- Mounts the tiny gearmotor that rotates a camera head, and supports its pinion, as the gearhead's shaft shouldn't take side load.
- Datum: the motor's front face, distances toward the pinion.
- Motor: 8 mm across, with a nose threaded M5.5 × 0.5, 2 mm long.
- Pinion: a 4.96 mm shank from 2.6 to 6.2 mm, then teeth 7.3 mm across.
- The head's lug is threaded M9 × 0.5 and open at 4 mm. Motor, mount and pinion must go in through it as one unit, motor first, and come out again.
- A thin guard with a 10.6 mm hole lies round the place from 4.8 to 5.8 mm. A large fixed gear turns past from 6.2 mm on.
- The pinion gives up to 0.1 N m at a pitch radius of 3 mm, at about 33 rpm.
- Dry air inside. 300 a year.

Motor thread, pinion bearing and outer thread must share one axis, or the pinion binds. Turned in one set-up, they do. Phosphor bronze lets the same piece be the plain bearing.

From the motor's side the bore starts with M5.5 × 0.5, 2.8 mm deep, for the nose. Then it narrows to 5 mm and carries the pinion's shank with 0.04 mm of play over 3.2 mm. The 20° teeth push with 0.1 / (0.003 × cos 20°) = 35 N, about 2 MPa on that journal on average and, as they overhang it, about 15 at its edge, which bronze bears at this speed.

Outside it is M9 × 0.5. The lug's thread has a core of about 8.5 mm, so the 8 mm motor passes through it ahead of the bush.

A 10 mm collar, 2 mm thick, stops on the lug's face and sets the depth. It fits through the guard's hole and ends 0.2 mm short of the fixed gear. A slot 1.6 mm wide and 0.7 mm deep across it takes a forked driver, as the pinion stands before its middle: the fork's gap must be 7.5 mm wide and at least 3.5 mm deep to straddle the teeth.

The model, in build123d:

```python
"""Roll bush. Holds the rotation motor by its nose and carries the pinion's shank; the three screw into the head's lug, motor first, by the slot.
The motor's front face lies at z = -2, and the pinion toward -Z."""

from build123d import *

NOSE_L = 2
NOSE_THREAD, JOURNAL_D = (5.5, NOSE_L + 0.8), 5  # M5.5 x 0.5 for the gearhead's nose; beyond it the same bore carries the pinion
ROLL_MOTOR_Z = -2
ROLL_BUSH_D = 9
ROLL_BUSH = [(JOURNAL_D / 2, -8), (5, -8), (5, -6), (4.1, -6), (4.1, -5.2), (ROLL_BUSH_D / 2, -5.2), (ROLL_BUSH_D / 2, ROLL_MOTOR_Z - 0.35), (ROLL_BUSH_D / 2 - 0.35, ROLL_MOTOR_Z), (JOURNAL_D / 2, ROLL_MOTOR_Z)]  # M9 x 0.5
Z = Vector(0, 0, 1)
ON_BASE = (Align.CENTER, Align.CENTER, Align.MIN)


def level(z):
    return Plane.XY.offset(z)


def outline(corners, plane=Plane.XY):
    """A polygon; a third number rounds that corner."""
    with BuildSketch(plane) as sketch:
        with BuildLine():
            Polyline(*[c[:2] for c in corners], close=True)
        make_face()
        for corner in corners:
            if len(corner) == 3:
                fillet(sketch.vertices().sort_by_distance(corner[:2])[0], corner[2])
    return sketch.sketch


def prism(corners, plane, amount, mode=Mode.ADD, both=False):
    extrude(outline(corners, plane), amount, dir=plane.z_dir, both=both, mode=mode)


def rect(x0, y0, x1, y1, r=0):
    return [(x, y, r) if r else (x, y) for x, y in ((x0, y0), (x1, y0), (x1, y1), (x0, y1))]


def centred(w, h, r=0):
    return rect(-w / 2, -h / 2, w / 2, h / 2, r)


def turn(half_section):
    revolve(outline(half_section, Plane.XZ), Axis.Z)


def holes(mouths, way, *steps):
    """Stepped holes; a step is (diameter, depth from the mouth)."""
    for d, depth in steps:
        with Locations(*[Plane(p, z_dir=way) for p in mouths]):
            Cylinder(d / 2, depth, align=ON_BASE, mode=Mode.SUBTRACT)


with BuildPart() as piece:
    turn(ROLL_BUSH)
    holes([(0, 0, ROLL_MOTOR_Z)], -Z, NOSE_THREAD)
    prism(centred(12, 1.6), level(ROLL_BUSH[0][1]), 0.7, Mode.SUBTRACT)

result = piece.part
```
